We need the upper level of an AGV chassis, on which the body's deck, a lid and a tall conveyor cabinet rest. All positions are from its centre, x along travel.

Posts hold it from below. Each is 80 mm wide along x and 30 deep, with its back at y = ±245; they stand at x = ±202 on the -y side and ±130 on the +y side. A 30 x 6 mm latch post meets it at (-105, -239).

On top lies a 556 x 400 mm lid with M4 screws at x = 0 and ±266, y = ±188. Round it lies the deck, with M4 screws at x = 0 and ±140, y = ±235. The cabinet's side rails lie along y = ±237.5, 410 mm long, and bring down 1,450 N with the payload. Its M5 foot screws are at (±225, ±175).

Hands must reach the electrics through at least 350 mm square. The shell is 496 mm wide inside. Yearly need: 100.

The frame is a flat ring, laser-cut from 6 mm S235 and welded to the posts. It measures 620 x 490 mm outside, so it reaches under both lid and deck and clears the shell by 3 mm a side.

The window is 400 x 360 mm. Across the vehicle it stops 8 mm short of the lid screws' centres. Along it, it leaves 25 mm to the cabinet's foot screws.

The long rims are 65 mm wide and carry the cabinet. Half of 1,450 N over 410 mm is 1.77 N/mm. On the 324 mm between two posts that makes 23 N m, or about 68 MPa where two M4 holes leave 57 mm of rim. This ignores the help of the cabinet's own rail.

Six millimetres also holds M4 and M5 threads, so all 16 screws go in from above without nuts.

The model, in CadQuery:

```python
"""Top frame."""

import cadquery as cq

LID_SCREWS = [(x, y) for x in (-266, 0, 266) for y in (-188, 188)]
DECK_SCREWS = [(x, y) for x in (-140, 0, 140) for y in (-235, 235)]
PLATE_L = 620
PLATE_W = 490
FRAME_T, FRAME_WINDOW = 6, (400, 360)
CABINET_L = 410
TAB_Y = 175
TAB_SCREW = 20

result = (
    cq.Workplane("XY")
    .rect(PLATE_L, PLATE_W)
    .extrude(FRAME_T)
    .edges("|Z")
    .fillet(20)
    .cut(cq.Workplane("XY").rect(*FRAME_WINDOW).extrude(FRAME_T).edges("|Z").fillet(20))
    .copyWorkplane(cq.Workplane("XY", origin=(0, 0, FRAME_T)))
    .pushPoints(LID_SCREWS + DECK_SCREWS)
    .hole(4)
    .copyWorkplane(cq.Workplane("XY", origin=(0, 0, FRAME_T)))
    .rarray(CABINET_L + 2 * TAB_SCREW, 2 * TAB_Y, 2, 2)
    .hole(5)
)
```
